A dark acrylic window lies flush in the curved face of a robot, and this piece supports the left half of its edge from behind. The face curves sideways with a radius of 1,900 mm. Its opening, centred on the datum, is 412 mm wide and 195 mm high with 24 mm corners; window and face are both 3 mm thick. The piece covers the seam from the centreline to the left end, including the top and bottom runs. Light boards shine through the window and need a clear field out to 165 mm from the centre and 72 mm up and down. A metal panel stands 28 mm behind the face's foremost point. Rain runs over the seam. Each year 200 are required.

To hold the window and keep rain out, the ledge laps the seam by 10 mm on each side, a band 20 mm wide. Its front follows the face's curve, 3.15 mm below the outer surface, which leaves 0.15 mm for adhesive. The inner edge ends 196 mm from the centre and 87.5 mm up and down, outside the field of light.

I print it in ASA, which bears sun and takes adhesive. Printing wants a flat back, but the face drops about 12 mm from the centre to the end. A back square to the robot would make the middle some 16 mm thick. Tilted by 4°, the back follows the curve: the piece is 3.9 mm thick at the centreline and 8.5 mm at most. It lies flat on the printer, without supports, and stays clear of the panel behind.

It begins 0.2 mm beside the centreline, for an easy fit at the middle joint. With the right half, that leaves a slot 0.4 mm wide across the seam, at the top and at the bottom. It must be filled with adhesive when the halves are bonded in, or rain gets through.

The model, in FreeCAD:

```python
"""Left ledge. Half of the frame that is bonded behind the face's opening, and takes the window's edge.

It is drawn in the robot's axes (x to its left, y astern, z up), with the opening's centre at (0, -356, 374).
Then it is laid on its back: x runs to the left along the tilted back, y up, and the origin lies 7 mm behind that centre.
"""

from math import cos, radians, sin, sqrt

import FreeCAD as App
import Part
from FreeCAD import Vector

SIDES = (1, -1)  # left, right
UP = Vector(0, 0, 1)
LEFT = Vector(1, 0, 0)
WALL = 3
HALF_W = 268
SEAM_Y = -114
FACE_Y = -356
SILL_Z = 198
RIM_Z = 502
FIT_GAP = 0.2
BOND = 0.15
LEAN, NOSE_TAPER, FACE_R = 3, 3, 1900
SILL_R = 50
SHOULDER_R = 64
BROW_R = 46
CROWN_R = 2200
HOOD = (1100, 130, 621)  # radius lengthwise, y and z of the apex
WINDOW = (412, 195, 24)  # width, height, corner radius
WINDOW_Z = 374
LEDGE_LAP = 10  # the ledge reaches so far to each side of the seam


def beyond(origin, normal):
    """A large block that stands on a plane, on the side its normal points to."""
    block = Part.makeBox(2000, 2000, 1000, Vector(-1000, -1000, 0))
    return block.transformed(App.Placement(origin, App.Rotation(UP, normal)).toMatrix())


def outside_flank(side, inset=0):
    """All that lies outside the plane of a side wall."""
    normal = Vector(side * cos(radians(LEAN)), 0, -sin(radians(LEAN)))
    normal = App.Rotation(UP, -side * NOSE_TAPER).multVec(normal)
    return beyond(Vector(side * HALF_W, SEAM_Y, RIM_Z) - normal * inset, normal)


def crown(roof, inset=0):
    """All that lies under a roof that is curved both ways."""
    along, apex_y, apex_z = roof
    centre = Vector(0, apex_y, apex_z - along)
    half_w = 350
    low = apex_z - 690
    edge_z = apex_z - CROWN_R + sqrt((CROWN_R - inset) ** 2 - half_w ** 2)
    left = Vector(half_w, apex_y, edge_z)
    right = Vector(-half_w, apex_y, edge_z)
    arc = Part.Arc(right, Vector(0, apex_y, apex_z - inset), left).toShape()
    rest = Part.makePolygon([left, Vector(half_w, apex_y, low), Vector(-half_w, apex_y, low), right])
    section = Part.Face(Part.Wire([arc, *rest.Edges]))
    section.rotate(centre, LEFT, -50)
    return section.revolve(centre, LEFT, 100)


def nose_body(inset=0):
    body = Part.makeBox(640, 320, 500, Vector(-320, -390, SILL_Z + inset))
    body = body.common(crown(HOOD, inset))
    for side in SIDES:
        body = body.cut(outside_flank(side, inset))
    body = body.removeSplitter()
    for height, radius in ((1, SHOULDER_R), (-1, SILL_R)):
        edges = [e for e in body.Edges if e.BoundBox.YLength > 200 and height * (e.CenterOfMass.z - WINDOW_Z) > 0]
        body = body.makeFillet(radius - inset, edges)
    body = body.common(Part.makeCylinder(FACE_R - inset, 800, Vector(0, FACE_Y + FACE_R, WINDOW_Z - 400)))
    body = body.removeSplitter()
    face = min(body.Faces, key=lambda f: f.CenterOfMass.y)
    return body.makeFillet(BROW_R - inset, face.Edges)


def window_block(gap=0):
    """The left half of the window's outline, as a block through the face."""
    half_w = WINDOW[0] / 2 - gap
    half_h = WINDOW[1] / 2 - gap
    block = Part.makeBox(half_w - FIT_GAP, 60, 2 * half_h, Vector(FIT_GAP, FACE_Y - 20, WINDOW_Z - half_h))
    corners = [e for e in block.Edges if e.BoundBox.YLength > 50 and e.CenterOfMass.x > half_w / 2]
    return block.makeFillet(WINDOW[2] - gap, corners)


LEDGE_TILT, LEDGE_T = 4, 4  # its flat back follows the face's curve

ledge_place = App.Placement(
    Vector(0, FACE_Y + WALL + LEDGE_T, WINDOW_Z),
    App.Rotation(LEFT, 90) * App.Rotation(Vector(0, 1, 0), LEDGE_TILT),
)

frame = window_block(-LEDGE_LAP).cut(window_block(LEDGE_LAP))
frame = frame.common(nose_body(WALL + BOND))

part = frame.transformed(ledge_place.inverse().toMatrix())
part = part.common(beyond(Vector(0, 0, 0), UP))

result = part.removeSplitter()
Part.show(result)
```
